A 25 kg vacuum pump stands on a laboratory floor on four of these, and keeps them on when it hangs from its inlet. Each meets the flat underside of the pump's base 97 mm from the centre, at an M8 thread 15 mm deep, and carries a bought rubber foot, 25 mm across and 10 mm high, with an M6 × 18 stud. Measured from that underside, an oil guard reaches down 65 mm and needs at least 10 mm of air below it, while the pump's top lies 326 mm up and the whole may be 450 mm tall; the nearest base screw, in an 11 mm counterbore 25.3 mm from the leg's axis, must stay within reach of a key, one leg may briefly take the full weight, and we need 1,600 a year.

The guard sets the height. A 71 mm leg with 6 mm of rubber showing puts the base 77 mm up, so the guard clears the floor by 12 mm and the pump stands 403 mm tall.

I turn it from 6061 bar and anodise it, with the threads masked. Strength decides nothing: 25 × 9.81 = 245 N on the 912 mm² round the upper thread is 0.3 MPa. I use the diameter for a steady joint instead. At 35 mm the top face bears widely on the base, so a sideways shove doesn't fall on the stud alone, and the nearest counterbore is still 25.3 − 17.5 − 5.5 = 2.3 mm away.

The top has an M8 thread 15 mm deep, for half of a 25 mm grub screw. Below, a recess 25.5 mm wide and 4 mm deep surrounds the rubber and supports it sideways. Its M6 thread is 20 mm deep, so the 18 mm stud seats before it bottoms.

The part in CadQuery (millimetres):

```python
"""Leg, upright: z = 0 is its lower end, and the underside of the pump's base lies on its top, at z = 71."""

import cadquery as cq

M6, M8 = (6, 1, 5), (8, 1.25, 6.8)  # d, pitch, core
RUN_OUT = 2  # pitches of drilled hole under a thread
LEG_D = 35
LEG_H = 71
LEG_TAP = 15
FOOT_D = 25
FOOT_SUNK = 4
FOOT_TAP = 20


def tapped(body, face, thread, depth, sunk=0):
    """Tapped hole in the middle of a face, starting sunk below it."""
    d, pitch, core = thread
    body = body.faces(face).workplane(offset=-sunk).hole(d, depth)
    return body.faces(face).workplane(offset=-sunk).hole(core, depth + RUN_OUT * pitch)


leg = (
    cq.Workplane("XY")
    .circle(LEG_D / 2)
    .extrude(LEG_H)
    .faces("<Z")
    .edges()
    .chamfer(3.5)
    .faces(">Z")
    .edges()
    .chamfer(0.5)
    .faces("<Z")
    .workplane()
    .hole(FOOT_D + 0.5, FOOT_SUNK)
)
leg = tapped(leg, ">Z", M8, LEG_TAP)
leg = tapped(leg, "<Z", M6, FOOT_TAP, sunk=FOOT_SUNK)

result = leg
```
